- Carries the lever of an over-centre latch on the side of a battery can, and stops it at both ends of its swing.
- Datum: can wall at x = 0, outward positive; lever pivot at x = 7, z = 0.
- Wall: flat 1 mm stainless 304.
- Lever: cheeks 26.4 mm apart inside, turning on two rivets with 2.5 mm tenons, whose upset heads stand 0.8 mm high on the inside.
- Between the cheeks moves a spring case 21 mm wide.
- Shut: a 3 mm pin across the lever must stop at x = 5.2, z = -7, pressed inward with about 26 N.
- Open: the lever must stop at 95 degrees. When shut, the upper edge of its front web lies at z = -4.3, from x = 10.1 to 11.3.
- Pull on the pivot: 150 N upward at worst, shared by both rivets.
- Outdoor damp and vibration; 8,000 a year.

Two ears and a back make a channel, which one strip of 1.2 mm stainless 304 gives in a progressive die. It is 26 mm wide, so the lever's cheeks pass outside with 0.2 mm a side. Inside, 22 mm remains between the rivet heads for the 21 mm case. The flat back, 26.5 mm high, is welded to the wall.

The ears have 2.6 mm holes for the tenons. At 75 N each, the bearing pressure is 75 / (2.5 x 1.2) = 25 MPa, so strength doesn't set the thickness.

The edges of the channel do the stopping. Below the pivot the flanges are 3.7 mm deep, where the lever's pin meets them in the shut position. They also brace the ears. Above a rounded lower corner the ears' outer edge leans inward by 5 degrees, to 10.9 mm off the wall at the top, and the web of the lever lands on its upper end at 95 degrees. No separate stop is needed.

The part in CadQuery (millimetres):

```python
"""Latch base."""

import math
import cadquery as cq

PIVOT_X = 7
CRANK_X = 5.2
BASE_W, BASE_T, BASE_TOP, BASE_END, BASE_CORNER = 26, 1.2, 4.5, -22, 0.6
LEVER_WEB = -4.3
LEVER_OPEN = 95
RIVET_D = 3
RIVET_PLAY = 0.1
TENON_D = 2.5
BRACE_X = CRANK_X - RIVET_D / 2

t, lean = BASE_T, math.radians(LEVER_OPEN - 90)
low, high = ((PIVOT_X - (LEVER_WEB + z * math.sin(lean)) / math.cos(lean), z) for z in (LEVER_WEB, BASE_TOP))

channel = (
    cq.Workplane("XY", origin=(0, 0, BASE_END))
    .rect(low[0], BASE_W, centered=(False, True))
    .extrude(BASE_TOP - BASE_END)
    .edges("|Z and <X")
    .fillet(2 * t)
)
inside = (
    cq.Workplane("XY", origin=(t, 0, BASE_END))
    .rect(low[0], BASE_W - 2 * t, centered=(False, True))
    .extrude(BASE_TOP - BASE_END)
    .edges("|Z and <X")
    .fillet(t)
)

# low flanges brace the ears and stop the shut lever at its pin
side = (
    cq.Workplane("XZ", origin=(0, BASE_W / 2, 0))
    .polyline([(0, BASE_END), (BRACE_X, BASE_END), (BRACE_X, LEVER_WEB), low, high, (0, BASE_TOP)])
    .close()
    .moveTo(PIVOT_X, 0)
    .circle((TENON_D + RIVET_PLAY) / 2)
    .extrude(BASE_W)
)
for (x, z), r in ((low, -LEVER_WEB), (high, BASE_CORNER), ((BRACE_X, LEVER_WEB), BASE_CORNER)):
    side = side.edges(cq.selectors.NearestToPointSelector((x, 0, z))).fillet(r)

result = channel.cut(inside).intersect(side)
```
